This part drives the conveyor belt on a rail that moves sideways, and travels with that rail along a turning shaft. 600 are made a year.

Distances are from the rail's inner face, positive through the rail:
- Shaft: stainless hexagon, 8 mm across flats, up to 0.3 N m.
- Bearing: a dry polymer bush in the rail, bore 14, from -1 to +20. Its flange faces the belt.
- Belt: 10 wide, 1.5 thick, from -1.5 to -11.5, inner side at a radius of 10. It must not run off, and carriers pass at a radius of 11.5.
- The part must stay with the rail in both directions, with little end play.
- At the widest setting a neighbour stands 7 mm behind the rail's back, which is at +20.
- Speed is about 180 rpm; no grease.

Pulley and journal are one turned piece, so the belt land runs true to the bearing. The material is 6061, hard anodised: bare aluminium would wear in a dry polymer bush, and the hard layer also serves the sliding hexagon.

The hexagon is broached right through at 8.15 mm, 0.15 over the shaft, so the part slides by hand yet has little backlash. The land is 20 mm across, with a rim of 22 at its free end that keeps the belt on and stays below the carriers.

The journal is 13.92 mm. Its shoulder at -1.1 meets the bush's flange, and a circlip groove from 20.1 to 21.2 holds it from behind, with 0.2 to 0.3 mm of end play. Under the groove 2 mm of wall is left over the hexagon's corners. The end stands 3 mm behind the rail, 4 short of the neighbour.

The part in OpenSCAD (millimetres):

```openscad
// Sliding pulley.

$fn = 96;

eps = 0.01;
LEAD_IN = 0.5;
RUN = 0.04;
RAIL_T = 20;
ROLLER_D = 20;
ROLLER_W = 11;
BELT_OFF = 1;
ROLLER_RIM = [22, 1];
SHAFT_AF = 8;
HEX_PLAY = 0.15;
JOURNAL_D = 14;
CLIP_GROOVE = [13.4, 1.1];

journal = JOURNAL_D - 2 * RUN;
groove = RAIL_T + 0.1;
rim = ROLLER_RIM[0];
rim_t = ROLLER_RIM[1];
belt = -BELT_OFF - ROLLER_W;

function point(row) = [row[0] / 2, row[1]];
function toward(p, q, d) = p + d * (q - p) / norm(q - p);

// A body of revolution about z through rows [diameter, z], or [diameter, z, chamfer].
module turned(rows) {
    n = len(rows);
    rotate_extrude()
        polygon([
            for (i = [0 : n - 1])
                let (
                    row = rows[i],
                    p = point(row),
                    before = point(rows[(i + n - 1) % n]),
                    after = point(rows[(i + 1) % n])
                )
                each len(row) > 2
                    ? [toward(p, before, row[2]), toward(p, after, row[2])]
                    : [p]
        ]);
}

module hexagon(across_flats) {
    circle(d = across_flats / cos(30), $fn = 6);
}

difference() {
    turned([
        [0, belt - rim_t],
        [rim, belt - rim_t, 0.3],
        [rim, belt],
        [ROLLER_D, belt],
        [ROLLER_D, -BELT_OFF - 0.1, 0.3],
        [journal, -BELT_OFF - 0.1],
        [journal, groove],
        [CLIP_GROOVE[0], groove],
        [CLIP_GROOVE[0], groove + CLIP_GROOVE[1]],
        [journal, groove + CLIP_GROOVE[1]],
        [journal, RAIL_T + 3, LEAD_IN],
        [0, RAIL_T + 3]
    ]);
    linear_extrude(4 * RAIL_T, center = true)
        hexagon(SHAFT_AF + HEX_PLAY);
}
```
